- Carries the driven and steered front wheel of a 40 kg robot from its steering shaft.
- Datum: steering axis and floor. The wheel is 210 x 60 mm, centred on the axis, with its axle at height 105.
- Drive box to the right of the wheel: its face is 40 mm from the wheel's middle, 80 mm long and 70 mm high, with four M5 threads at ±32 and ±27 mm about the axle. The wheel's 26 mm hub reaches to 37 mm.
- A motor stands on the box. Above it, nothing may pass 41 mm from the wheel's middle.
- Steering shaft: flange 50 mm across at height 226, 16 mm pilot 4 mm long, four M6 threads on a 38 mm circle.
- Loads: 200 N up, with 120 N sideways at the floor.
- Litter, droppings, ammonia. One a year.

With the drive box on one side only, one leg is enough, and the wheel comes off the other side. Between the tyre and the box face there are 10 mm. A 6 mm plate leaves 4 mm to the tyre, which is tight for straw but gives the stiffest leg that fits.

The side force acts about 220 mm below the bend: 120 x 0.22 = 26 N m. The wheel's load, 37 mm off the leg, adds 7 N m. At the narrowest section, 56 x 6 mm, that is about 100 MPa. S235 steel yields at a bit over twice that, which leaves room for bumps; zinc plating protects it.

The leg is 80 mm wide at the box and narrows above it. A 30 mm hole takes in the wheel's hub, which keeps straw off the axle. Sunk screw heads stay clear of the tyre.

The blank is laser-cut and folded once. The holes are drilled afterwards, so that the pilot's hole lies 40 mm from the leg's outer face, however the fold comes out. The shaft's flange sits on the top plate, so the fold alone sets the wheel upright: 1° off shifts it by 4 mm at the floor. The fold is checked with a square before drilling.

The model, in CadQuery:

```python
"""Fork."""

import cadquery as cq

CLEAR = {3: 3.4, 4: 4.5, 5: 5.5, 6: 6.6, 8: 8.4}
SINK = {3: 6.72, 4: 8.96, 5: 11.2, 6: 13.44}  # ISO 10642 heads
TYRE_D = 210
AXLE_Z = TYRE_D / 2
BOX_Z = 40
BOX_W = 80
BOX_H = 70
BOX_FACE_SCREWS = [(x, y) for x in (-32, 32) for y in (-27, 27)]
FORK_T, FORK_R, FORK_Z, FORK_TOP_W, FORK_PCD, FORK_PILOT = 6, 8, 226, 56, 38, 16


def make_fork():
    """About the steering axis, at its heights in the robot; the leg is on the right."""
    foot, box_top, half = AXLE_Z - BOX_H / 2, AXLE_Z + BOX_H / 2, FORK_TOP_W / 2
    bend = FORK_T + FORK_R

    # the folded sheet
    sheet = (
        cq.Workplane("YZ")
        .moveTo(half, FORK_Z)
        .lineTo(bend - BOX_Z, FORK_Z)
        .tangentArcPoint((-BOX_Z, FORK_Z - bend), relative=False)
        .lineTo(-BOX_Z, foot)
        .lineTo(FORK_T - BOX_Z, foot)
        .lineTo(FORK_T - BOX_Z, FORK_Z - bend)
        .tangentArcPoint((bend - BOX_Z, FORK_Z - FORK_T), relative=False)
        .lineTo(half, FORK_Z - FORK_T)
        .close()
        .extrude(BOX_W / 2, both=True)
    )

    # its outline from the front, narrowing to the top
    outline = (
        cq.Workplane("XZ")
        .polyline([
            (-BOX_W / 2, foot),
            (BOX_W / 2, foot),
            (BOX_W / 2, box_top),
            (half, FORK_Z - 30),
            (half, FORK_Z),
            (-half, FORK_Z),
            (-half, FORK_Z - 30),
            (-BOX_W / 2, box_top),
        ])
        .close()
        .extrude(BOX_Z, both=True)
    )

    # the round end of the top plate
    around_end = (
        cq.Workplane("XY")
        .rect(BOX_W, BOX_Z, centered=(True, False))
        .extrude(FORK_Z)
        .cut(cq.Workplane("XY").circle(half).extrude(FORK_Z))
    )
    fork = sheet.intersect(outline).cut(around_end)

    # holes for the box, countersunk from the inside
    fork = (
        fork.copyWorkplane(cq.Workplane("ZX", origin=(0, FORK_T - BOX_Z, AXLE_Z)))
        .pushPoints([(0, 0)])
        .hole(30, FORK_T)
        .pushPoints([(y, x) for x, y in BOX_FACE_SCREWS])
        .cskHole(CLEAR[5], SINK[5], 90, FORK_T)
    )

    # holes about the steering axis
    return (
        fork.copyWorkplane(cq.Workplane("XY", origin=(0, 0, FORK_Z)))
        .pushPoints([(0, 0)])
        .hole(FORK_PILOT + 0.1, FORK_T)
        .polarArray(FORK_PCD / 2, 45, 360, 4)
        .hole(CLEAR[6], FORK_T)
    )


result = make_fork()
```
